- Closes a cut corner of the eaves on the roof of a subsea grab.
- Neighbours at both ends: 60 x 60 mm bars, met at 135°. The bar's outer face is 509 mm long.
- A propeller cage hangs on the outer face by two M6 screws, at 13 and 213 mm from the middle and 30 mm below the top. On two corners they lie to the right of the middle, on the other two to the left.
- Loads: the cage's weight and knocks against the ship's side.
- Seawater fills it on every dive and must run out again.
- 24 a year for all corners; one part number is wanted.

One part can serve both hands if it works upside down. The screws lie at half the bar's height, so turning the bar over moves them from one side of the middle to the other and leaves their height unchanged.

That decides the drainage too. Instead of a drain and a side vent, I put one 12 mm hole in the middle of the top wall and one in the bottom wall. Either can be the drain.

The bar is S355 tube, 60 x 60 mm, sawn with 22.5° mitres and drilled in a jig. Its wall is 6 mm, so that it holds six turns of M6 thread. The cage can then be screwed on from outside, with no nuts in a tube that is closed by welding.

The model, in OpenSCAD:

```openscad
// Top corner bar.

$fn = 96;
eps = 0.01;

BOTH = [-1, 1];
FLOOD = 12;  // every tube has a drain at its lowest point and a vent at its top, through which it is waxed inside after painting
HEAD_X = 700;  // over the flats, from the middle
HEAD_Y = 960;
CROWN_X = 340;  // the roof's flat top; the head's cut corners begin here too
CROWN_Y = 600;
RING_W = 60;
TUBE_WALL = 6;  // the wall takes an M6 thread
TUBE_R = 8;
TOP_RING_H = 60;
CORNER_M = (HEAD_Y + CROWN_Y - HEAD_X - CROWN_X) / 2 / sqrt(2);  // the middle of a cut corner's face, along it from its point nearest the head's middle; CAGE_M, the cage's middle, counts from there too
CORNER_L = (HEAD_X - CROWN_X) * sqrt(2);
CAGE_M = 297;
CAGE_SCREW = 100;
CAGE_SCREW_D = 6;
CAGE_SCREWS_X = [for (s = BOTH) CAGE_M - CORNER_M + s * CAGE_SCREW];
MITRE = 22.5;
LENGTH = CORNER_L - RING_W * tan(MITRE);  // along the bar's middle

module rounded_rectangle(w, h, r) {
    offset(r = r)
        square([w - 2 * r, h - 2 * r], center = true);
}

module tube(w, h, wall, length) {
    rotate([90, 0, 90])
        linear_extrude(height = length, center = true)
            difference() {
                rounded_rectangle(w, h, TUBE_R);
                rounded_rectangle(w - 2 * wall, h - 2 * wall, TUBE_R - wall);
            }
}

// The bar's outline from above, longest at its outer wall.
module mitred(w, h, length) {
    y = w / 2 + 1;
    outer = length / 2 + y * tan(MITRE);
    inner = length / 2 - y * tan(MITRE);
    linear_extrude(height = h + 2, center = true)
        polygon([[-inner, -y], [inner, -y], [outer, y], [-outer, y]]);
}

// Through a bar's outer wall.
module wall_threads(places, d) {
    for (x = places)
        translate([x, RING_W / 2 + eps, 0])
            rotate([90, 0, 0])
                cylinder(d = d, h = TUBE_WALL + 2 * eps);
}

difference() {
    intersection() {
        tube(RING_W, TOP_RING_H, TUBE_WALL, LENGTH + 4 * RING_W);
        mitred(RING_W, TOP_RING_H, LENGTH);
    }

    // it drains either way up
    for (s = BOTH)
        translate([0, 0, s * (TOP_RING_H - TUBE_WALL) / 2])
            cylinder(d = FLOOD, h = TUBE_WALL + 2 * eps, center = true);

    wall_threads(CAGE_SCREWS_X, CAGE_SCREW_D);
}
```
